Two folding blades sit on opposite ends of a drone's propeller hub. The hub holds their pivots from below; this part holds them from above, so that the pivots can't tilt outward.

From the rotor axis, along the line through both pivots:

- Pivots at ±36 mm: M5 screws, each through a 10 mm steel sleeve whose top is level with the hub's.
- Two M4 screws into the hub's raised middle, at ±15 mm.
- A nylon washer, 26 mm across, lies on each blade round the pivot and must be backed over its whole face.
- Each blade pulls outward with 2.1 kN at 4,000 rpm. Half of that arrives here, the two ends pulling against each other.
- Light, balanced, weatherproof.
- 1,600 a year.

The two pulls cancel through this part, so it is a tie: a flat bar in tension. I cut it by laser from 3 mm 7075-T6 sheet and drill the four holes afterwards, so that they are rounder than a laser leaves them. Then it is anodised, because bare 7075 corrodes in the wet.

The weakest section is at the M4 holes, where the bar is 18 mm wide: 1,050/((18 − 4.5) × 3) = 26 MPa. Each M5 screw bears on its hole with 1,050/(5 × 3) = 70 MPa. Both are low for this alloy, so the strap can be pulled many times over.

The ends widen to round pads of 28 mm, which back the 26 mm washers completely and keep the blades from rocking. Radii of 6.5 mm lead from bar to pad. The pivot holes are 5.1 mm, close on the screws, because they take the pull. The M4 holes are 4.5 mm and only hold the middle down. Both ends are alike, which keeps the balance.

The part in CadQuery (millimetres):

```python
"""Blade strap."""

import cadquery as cq

CLEAR = {3: 3.4, 4: 4.5, 5: 5.5}  # clearance holes, ISO 273
PIVOT_X = 36
PIVOT_PAD_D = 28
PIVOT_BORE = 5.1
STRAP_T = 3
STRAP_WAIST = 18
STRAP_BOLT_X = 15


def pivot_bar(waist, thickness):
    """A bar with a round pad at each pivot."""
    pads = (
        cq.Workplane("XY")
        .pushPoints([(-PIVOT_X, 0), (PIVOT_X, 0)])
        .circle(PIVOT_PAD_D / 2)
        .extrude(thickness)
    )
    return (
        cq.Workplane("XY")
        .rect(2 * PIVOT_X, waist)
        .extrude(thickness)
        .union(pads)
        .edges("|Z")
        .filter(lambda e: abs(abs(e.Center().y) - waist / 2) < 0.01)
        .fillet(6.5)
    )


strap = (
    pivot_bar(STRAP_WAIST, STRAP_T)
    .faces(">Z")
    .workplane(origin=(0, 0, STRAP_T))
    .pushPoints([(-PIVOT_X, 0), (PIVOT_X, 0)])
    .hole(PIVOT_BORE)
    .faces(">Z")
    .workplane(origin=(0, 0, STRAP_T))
    .pushPoints([(-STRAP_BOLT_X, 0), (STRAP_BOLT_X, 0)])
    .hole(CLEAR[4])
)

result = strap
```
